- Right half of a truck's front, and its control panel. Positions are (x from the centre line, height above the floor), in mm.
- Outer surface: falls back 7 degrees sideways from the centre and leans back 5 degrees, from height 221 to 1,140. It turns the corner at x = 400 and ends at an upright edge, 165 behind the foot of the face on the centre line. The body starts 3 behind that edge.
- Hinges on the flank: M5 screws 13.5 ahead of that edge, at heights 281 ±18 and 1,015 ±18.
- At the centre, 1.5 from the line, it must press on the left door's lip, 20 behind the face.
- 22 mm devices: (78, 892), (134, 892), (184, 892), (244, 892), (252, 944), (252, 980), (300, 830), main switch (102, 692), locks (46, 294) and (46, 1,080).
- M5 screw at (300, 851).
- Display opening 118 x 42 at (137, 976).
- Handles at x = 46 and 294, height 958, screws 188 apart.
- 60 a year.

Everything asked for is a flat face with straight edges, so the door is one blank of 2 mm DC01, laser-cut with all its openings and folded twice. No press tool is needed.

The outer fold has a 15 mm radius and forms the flank. Since the face leans and the hinge edge is upright, the flank narrows from about 116 mm at the bottom to 36 mm at the top. That still leaves flat metal for the upper hinge.

The fold at the centre turns in by 20 mm. It meets the left door's lip, so locking this door holds both, and it stiffens the long free edge.

Ten holes of 22.5 mm take the devices and locks. The two closest are 36 mm apart and keep 13.5 mm of sheet between them. The handles and the single screw get 5.5 mm holes. At the hinges the holes are 6.4 mm for pressed-in M5 nuts, because 2 mm of sheet holds too little thread.

CAD program (build123d, mm):

```python
"""Right door, placed as on the truck: x from the centre line, z up from the floor. The front faces -y; its foot on the centre line is at y = -555."""

from functools import cache
from math import cos, radians, sin, tan
from build123d import *

HALF = 400
BODY_TOP = 1140
VEE, LEAN = 7, 5  # the front is a shallow V, and the doors lean back
DOOR_APEX, DOOR_LOW, DOOR_EDGE, DOOR_FLANGE = -555, 221, -390, 20
SKIN, SEAM, CORNER_R = 2, 3, 15
HINGE_HOLES = (15, 18)
DOOR_HINGE_Z = (281, 1015)
PANEL_HOLE = 22.5
DISPLAY_AT = (137, 976)
DISPLAY_CUT = (118, 42)
SELECTOR_AT, RESET_AT, SOCKET_AT = (78, 892), (134, 892), (244, 892)
BUTTONS_AT = [(184, 892), (252, 980), (252, 944)]
HANDLE_X = (46, 294)
HANDLE_Z = 958
HANDLE_PITCH = 188
DOOR_LOCKS, SERVICE_PORT_AT, PORT_SCREW_AT, MAIN_SWITCH_AT = [(46, 1080), (46, 294)], (300, 830), (300, 851), (102, 692)
CLEAR = {3: 3.4, 4: 4.5, 5: 5.5, 6: 6.6, 8: 9, 10: 11, 12: 13.5, 16: 17.5}
CLINCH_HOLE = 6.4
HINGE_Y = DOOR_EDGE + SEAM / 2
MIDDLE = [(0, 0)]
HANGING = (Align.CENTER, Align.CENTER, Align.MAX)


def pair(pitch, middle=0):
    return middle + pitch / 2, middle - pitch / 2


def facet(x, z, apex, low, lean):
    """The plane of the V-shaped front at x and z; its normal points outward."""
    side, vee, back = 1 if x >= 0 else -1, radians(VEE), tan(radians(lean))
    along = Vector(cos(vee), side * sin(vee), 0)
    return Plane(origin=(x, apex + abs(x) * tan(vee) + (z - low) * back, z), x_dir=along, z_dir=along.cross(Vector(0, back, 1)))


def on_door(x, z):
    return facet(x, z, DOOR_APEX, DOOR_LOW, LEAN)


def drill(plane, points, d, depth):
    """Holes into the open part, from a plane on its face."""
    with Locations(*[plane.location * Pos(*p) for p in points]):
        Cylinder(d / 2, depth, align=HANGING, mode=Mode.SUBTRACT)


def outline(*points):
    """A closed outline in the open sketch."""
    turn = sum(a[0] * b[1] - a[1] * b[0] for a, b in zip(points, points[1:] + points[:1]))
    return Polygon(*(points if turn > 0 else points[::-1]), align=None)


DOOR_HINGE_SCREW_Z = [z for middle in DOOR_HINGE_Z for z in pair(2 * HINGE_HOLES[1], middle)]
PANEL_DEVICES = [SELECTOR_AT, RESET_AT, SOCKET_AT, *BUTTONS_AT]


@cache
def door_blank():
    """The right door before its holes: front, rounded return and an edge folded in at the seam."""
    inner, height = SEAM / 2, BODY_TOP - DOOR_LOW
    at_seam, at_corner = on_door(inner, DOOR_LOW).origin.Y, on_door(HALF, DOOR_LOW).origin.Y
    with BuildPart() as form:
        with BuildSketch(Plane.XY.offset(DOOR_LOW)):
            outline((inner, at_seam), (HALF, at_corner), (HALF, DOOR_EDGE + 20), (inner + 10, DOOR_APEX + DOOR_FLANGE), (inner, DOOR_APEX + DOOR_FLANGE))
        extrude(amount=height / cos(radians(LEAN)), dir=(0, sin(radians(LEAN)), cos(radians(LEAN))))
        upright = lambda x: form.edges().filter_by(lambda e: e.length > height and abs(e.center().X - x) < 0.01).sort_by(Axis.Y)[0]
        fillet(upright(HALF), CORNER_R)
        fillet(upright(inner), 2 * SKIN)
        split(bisect_by=Plane.XZ.offset(-DOOR_EDGE), keep=Keep.TOP)
    skin = form.faces().filter_by(lambda f: f.normal_at().Y < 0.01 and abs(f.normal_at().Z) < 0.5)
    return Solid.thicken(Shell(skin), -SKIN)


def door(side):
    """A door with the holes for its hinges' clinch nuts."""
    with BuildPart() as part:
        add(door_blank())
        drill(Plane.YZ.offset(HALF), [(HINGE_Y - HINGE_HOLES[0], z) for z in DOOR_HINGE_SCREW_Z], CLINCH_HOLE, SKIN)
    return part.part if side > 0 else part.part.mirror(Plane.YZ)


@cache
def make_right_door():
    with BuildPart() as part:
        add(door(1))
        for at in PANEL_DEVICES + DOOR_LOCKS + [SERVICE_PORT_AT, MAIN_SWITCH_AT]:
            drill(on_door(*at), [(0, 0)], PANEL_HOLE, SKIN + 1)
        drill(on_door(*PORT_SCREW_AT), MIDDLE, CLEAR[5], SKIN + 1)
        for x in HANDLE_X:
            drill(on_door(x, HANDLE_Z), [(0, y) for y in pair(HANDLE_PITCH)], CLEAR[5], SKIN + 1)
        with Locations(on_door(*DISPLAY_AT)):
            Box(*DISPLAY_CUT, 3 * SKIN, mode=Mode.SUBTRACT)
    return part.part


result = make_right_door()
```
